A motor-driven crank locks a spacecraft to its launcher by pushing six links outward, and we need the piece that joins each link's rod to the crank. It turns on a 12 mm pin through a bought plain bush, 14 mm outside and 15 long, between two flat faces 16 mm apart. The six pins stand at 60 degrees on a 45 mm radius, round a hub of 32 mm diameter. The rod is of 304 stainless, M10 × 1.5, and points straight at the pin's axis, midway between the faces; its end normally lies 19 mm from that axis and may be screwed in up to 4 mm further for adjustment. The rod pushes with 8 kN, and the piece swings by about 57 degrees at each locking. It works dry, in air and then in vacuum. Yearly need: 72.

The load is a straight push from rod to pin, so a short block with a round end is enough. I mill it from 304 stainless bar, which needs no plating. It is 15.8 thick, which leaves 0.2 between the crank's faces. The width is 24, so 5 mm of steel stands on each side of the bush, and neighbouring eyes on their 45 mm spacing stay about 16 apart even at the end of the swing.

The bush's seat is reamed to 14. On the pin, 8,000/(12 × 15) = 44 MPa is easy for a lined bush.

The block's mouth lies 32 from the pin, which gives the rod 13 mm of engagement. The thread goes 17 deep for the adjustment, and its core hole ends 5 mm short of the bush, so the push reaches the bush through solid metal. The rod is 304 as well, and dry threads of that pair can gall when they are turned again after a load. I therefore ask the rod's designer for a bonded dry film of molybdenum disulphide on this thread, at most 0.008 thick. It adds up to four times that, 0.032, to the pitch diameter, which is just the room that a 6g rod has in the 6H thread here. Round the thread, 24 × 15.8 less the 10 mm hole leaves 300 mm², or 27 MPa.

The model, in build123d:

```python
"""Crank eye."""

from functools import cache
from build123d import *

PITCH = {3: 0.5, 4: 0.7, 5: 0.8, 6: 1, 8: 1.25, 10: 1.5, 12: 1.75}  # ISO 261 coarse
LINK_W = 24
LINK_T = 15.8
CRANK_EYE = 32
JAW_EYE = 88
BUSH_D = 14
LINK_D = 10
LINK_PITCHES = (1.5, 1.25)
LINK_ENGAGED = 13
DOWN = (Align.CENTER, Align.CENTER, Align.MAX)


def facing(origin, z_dir, x_dir=None):
    return Plane(origin=origin, x_dir=x_dir, z_dir=z_dir).location


def bore(d, deep):
    Cylinder(d / 2, deep, align=DOWN, mode=Mode.SUBTRACT)


def tapped(d, deep, pitch=None):
    """A blind thread, with the core hole that the tap needs under it."""
    pitch = pitch or PITCH[d]
    bore(d, deep)
    bore(d - pitch, deep + 2 * pitch)


CRANK_MOUTH, JAW_MOUTH = (facing((length, 0, LINK_T / 2), (1, 0, 0)) for length in (CRANK_EYE, JAW_EYE))


@cache
def make_crank_eye():
    with BuildPart() as eye:
        with BuildSketch():
            Circle(LINK_W / 2)
            Rectangle(CRANK_EYE, LINK_W, align=(Align.MIN, Align.CENTER))
        extrude(amount=LINK_T)
        Hole(BUSH_D / 2)
        with Locations(CRANK_MOUTH):
            tapped(LINK_D, LINK_ENGAGED + 4, LINK_PITCHES[0])  # 6H, left bare; the rod's thread carries the dry film
    return eye.part


result = make_crank_eye()
```
